Field coils are wound from copper strip directly onto the four poles of a rotor. Something has to keep the copper off the steel, and off the metal braces that later press on the coil from outside. Each pole takes two of these pieces, one per side: 8,000 a year.

Measure x from the yoke outward and y from the pole's centre line. The yoke is at x 0, the pole's flank at y 45, and the pole shoe's underside at x 37. The core is 300 mm long. The coil's section is 36 high and 28 wide. The braces' faces stand at y 74, within 90 mm of the core's middle, and press with 1.3 MPa at 1,800 rpm.

At one end, on one side of the pole or the other, a lead leaves the coil's outer face 15 mm before the core ends and 27 mm from the yoke. The windings are class H, 180 °C, and get varnished.

The coil side needs insulation on four faces: yoke, flank, shoe and outside. One folded sheet covers them without a joint at a corner, but for the outside's last 3.5 mm next to the yoke. The fourth panel is a flap. It stays open while the coil is wound and is then folded down over the copper, where the braces hold it.

Between yoke and shoe there are 37 mm for a coil of 36, which leaves 0.5 mm for each layer. Aramid paper of that thickness stands class H heat and takes up varnish.

The wrap is 308 mm long, so it stands 4 mm out of the core at each end and keeps the copper away from the steel's edge. Over the last 40 mm the flap is cut back to a 4 mm strip, and there the lead gets out. Both ends have this cut, so one piece fits either side of a pole.

It is cut on a steel-rule die and creased over a hot former.

The part in FreeCAD (millimetres):

```python
"""Pole wrap."""

import FreeCAD as App
import Part
from FreeCAD import Vector
import math

CORE = (260, 560)
POLE_W = 90
POLE_ROOT = 75
POLE_NECK = 112
COIL_BUILD = 28
POLE_WRAP = 0.5
POLE_CUFF = 4
COIL_FLANK = POLE_W / 2 + POLE_WRAP + COIL_BUILD


def outline(points, z):
    """Face of a closed outline at height z; a third number rounds that corner."""
    corners = []
    for i, p in enumerate(points):
        corner = Vector(p[0], p[1], z)
        if len(p) < 3:
            corners.append([corner])
            continue
        before, after = points[i - 1], points[(i + 1) % len(points)]
        back = (Vector(before[0], before[1], z) - corner).normalize()
        ahead = (Vector(after[0], after[1], z) - corner).normalize()
        half_angle = back.getAngle(ahead) / 2
        setback = p[2] / math.tan(half_angle)
        middle = corner + (back + ahead).normalize() * (p[2] / math.sin(half_angle) - p[2])
        corners.append([corner + back * setback, middle, corner + ahead * setback])
    edges = []
    for a, b in zip(corners, corners[1:] + corners[:1]):
        if len(a) == 3:
            edges.append(Part.Arc(*a).toShape())
        edges.append(Part.LineSegment(a[-1], b[0]).toShape())
    return Part.Face(Part.Wire(edges))


def block(x0, x1, y0, y1, z0, z1):
    return Part.makeBox(x1 - x0, y1 - y0, abs(z1 - z0), Vector(x0, y0, min(z0, z1)))


half, height, flank, outer = (CORE[1] - CORE[0]) / 2 + POLE_CUFF, POLE_NECK - POLE_ROOT, POLE_W / 2, COIL_FLANK + POLE_WRAP
t, r = POLE_WRAP, POLE_WRAP  # sheet and inside bend radius

section = [
    # outside of the wrap
    (0, COIL_FLANK),
    (0, flank, r + t),
    (height, flank, r + t),
    (height, outer, r + t),
    (4, outer),
    # and back along the inside
    (4, outer - t),
    (height - t, outer - t, r),
    (height - t, flank + t, r),
    (t, flank + t, r),
    (t, COIL_FLANK),
]
wrap = outline(section, -half).extrude(Vector(0, 0, 2 * half))

for end in (-1, 1):  # cut back at both ends; the coil's lead leaves through one of the cuts
    wrap = wrap.cut(block(2, height - 4, COIL_FLANK, outer, end * (half - 40), end * half))

result = wrap.removeSplitter()
Part.show(result)
```
